- This link makes a toy robot's arm swing with its leg. One is needed on each side.
- It joins two parallel pins, each 4.4 mm across, with centres 41.8 mm apart. One sits on a crank at the hip and the other on a crank at the shoulder.
- The shoulder pin leaves 2.9 mm between its shoulder and the 7 mm screw head that closes it. The hip pin has a shoulder on one side, and a fixed rib 3.95 mm from that shoulder.
- The link rocks up to 17° on the hip pin and up to 24° on the shoulder pin, from a middle position square to the shoulder's crank, up to twice a second.
- The shoulder pin is 7.35 mm from its axis. A clutch there slips at 100 mN·m when a child forces the arm.
- It is hidden inside the chest, and will not be greased again.
- 200,000 a year.

The clutch sets the load, which is highest at the end of the swing: 100 / (7.35 × cos 24°) = 14.9 N, in push or pull. Acetal suits it, as it is stiff and slides well. The pins are acetal too, a pair that wears faster, so its life without further grease is to be tested.

The rod is a flat bar, 4.4 by 2.5 mm, with a 7.8 mm eye at each end. In push it would buckle at π² × 2,700 × 5.7 / 41.8² = 87 N, nearly six times the load. The eyes keep 1.6 mm of wall round their 4.6 mm bores, and the screw head cannot pass through them.

The 2.5 mm thickness leaves 0.4 mm of side play on the shoulder pin. The bores are 0.2 mm over the pins so that they never bind. Together they let the arm swing loose by 0.4 / 7.35 rad, about 3°, which a toy can bear.

Both ends and both faces are alike, so the rod cannot be fitted wrongly and serves either side. The mould parts at half thickness and needs no slides.

The part in CadQuery (millimetres):

```python
"""Arm rod."""

import math
import cadquery as cq

BOSS = 4.4
PLAY = 0.2
ARM_ROD_WIDE = 4.4
ARM_ROD_THICK = 2.5
ROD_EYE = 7.8
HIP_PIN = (-9, 172.5)
SHOULDER_PIN = (6.8, 211.2)

long = math.dist(HIP_PIN, SHOULDER_PIN)
eyes = [(0, 0), (long, 0)]

link = (
    cq.Workplane("XY")
    .pushPoints([(long / 2, 0)])
    .slot2D(long + ARM_ROD_WIDE, ARM_ROD_WIDE)
    .extrude(ARM_ROD_THICK)
)
link = link.union(
    cq.Workplane("XY").pushPoints(eyes).circle(ROD_EYE / 2).extrude(ARM_ROD_THICK)
)
link = link.cut(
    cq.Workplane("XY").pushPoints(eyes).circle((BOSS + PLAY) / 2).extrude(ARM_ROD_THICK)
)

result = link
```
